Under the door of a compressor's electrical bay, the frame needs a lower edge for the door's foam seal to bear on. It also carries a magnetic door catch. It goes in after the bay is wired.

Measure in millimetres from the left post's inner edge (X), the posts' front face (Y, backward) and the deck (Z).
- The posts leave 248 between them.
- The foam strip presses on Y 0 from Z 55 to 70, over the full width.
- The catch, 62 × 16, sits on the front face at X 203, Z 18. Two 3.5 mm self-tapping screws hold it, 26 to either side. It pulls forward with up to 80 N when the door is opened.
- The deck has M4 threads at X 53 and 219, Y 12.
- An inverter hangs behind, from Z 115 up, with its front at Y 28. The deck screws are driven from above, in front of it.

Yearly need: 600.

A folded angle does both jobs: the upright is the sealing face, and the foot holds it to the deck. I make it from 1.5 mm DC01, laser cut with one bend.

It is 246 mm long, which leaves 1 mm at each post. The upright is 75 mm high, so the foam strip ends 5 mm below its top edge. The catch sits lower down, clear of the strip.

The foot is 22 mm deep and has two 4.5 mm holes for the M4 screws. Their axes are 16 mm in front of the inverter, so a long screwdriver passes straight down. Screws also let the sill go in last, and come out again when a device has to be changed.

The catch pulls with 80 N, 18 mm above the deck. If only the 62 mm of sheet behind it worked, the bend would see 80 × 18 / 23 mm³ = 62 MPa, which this soft steel carries. The catch's screws cut their own threads in 2.7 mm holes.

The part in FreeCAD (millimetres):

```python
"""Bay sill. The left post's inner edge (X 0 of the brief) lies at x = -113, the posts' front face (Y 0) at y = -320, and the deck at z = 0."""

import math

import FreeCAD as App
import Part
from FreeCAD import Vector

X, Y, Z = Vector(1, 0, 0), Vector(0, 1, 0), Vector(0, 0, 1)
CLEAR = {3: 3.4, 4: 4.5, 5: 5.5, 6: 6.6, 8: 9, 10: 11, 12: 13.5}  # ISO 273 clearance holes
SHEET = 1.5
CAB_LEFT = -158
FRAME_Y = -320
POST_W = 45
DOOR_SEAM = 160
LOW_CATCH_X, LOW_CATCH_Z, CATCH_BRACKET, CATCH_PILOT = 70, 18, (70, 22, 30), 2.7
BAY_X = 180
BAY_MOUTH = (CAB_LEFT + POST_W + 1, BAY_X - POST_W - 1)
SILL_H = 75


def drill(screws, d, depth, way):
    """Holes under the heads of screws that point along way."""
    return [Part.makeCylinder(d / 2, depth, p, way) for p in screws]


def fold_x(y, height, depth, t, x0, x1):
    """Bent sheet: an upright and a foot that meet at y, z = 0, the inside radius is t."""
    def point(dy, z):
        return Vector(x0, y + dy, z)

    outer = 2 * t * (1 - math.sqrt(0.5))
    inner = 2 * t - t * math.sqrt(0.5)
    edges = [
        Part.LineSegment(point(0, height), point(0, 2 * t)).toShape(),
        Part.Arc(point(0, 2 * t), point(outer, outer), point(2 * t, 0)).toShape(),
        Part.LineSegment(point(2 * t, 0), point(depth, 0)).toShape(),
        Part.LineSegment(point(depth, 0), point(depth, t)).toShape(),
        Part.LineSegment(point(depth, t), point(2 * t, t)).toShape(),
        Part.Arc(point(2 * t, t), point(inner, inner), point(t, 2 * t)).toShape(),
        Part.LineSegment(point(t, 2 * t), point(t, height)).toShape(),
        Part.LineSegment(point(t, height), point(0, height)).toShape(),
    ]
    return Part.Face(Part.Wire(edges)).extrude(X * (x1 - x0))


SILL = Vector(DOOR_SEAM - LOW_CATCH_X, FRAME_Y, 0)
CATCH_SCREWS = [SILL + Vector(x, -3, LOW_CATCH_Z) for x in (-26, 26)]
SILL_SCREWS = [SILL + Vector(x, 12, SHEET) for x in (-150, 16)]

part = fold_x(FRAME_Y, SILL_H, CATCH_BRACKET[1], SHEET, *BAY_MOUTH)
part = part.cut(drill(SILL_SCREWS, CLEAR[4], SHEET, -Z))
part = part.cut(drill(CATCH_SCREWS, CATCH_PILOT, 5, Y))

result = part
Part.show(result)
```
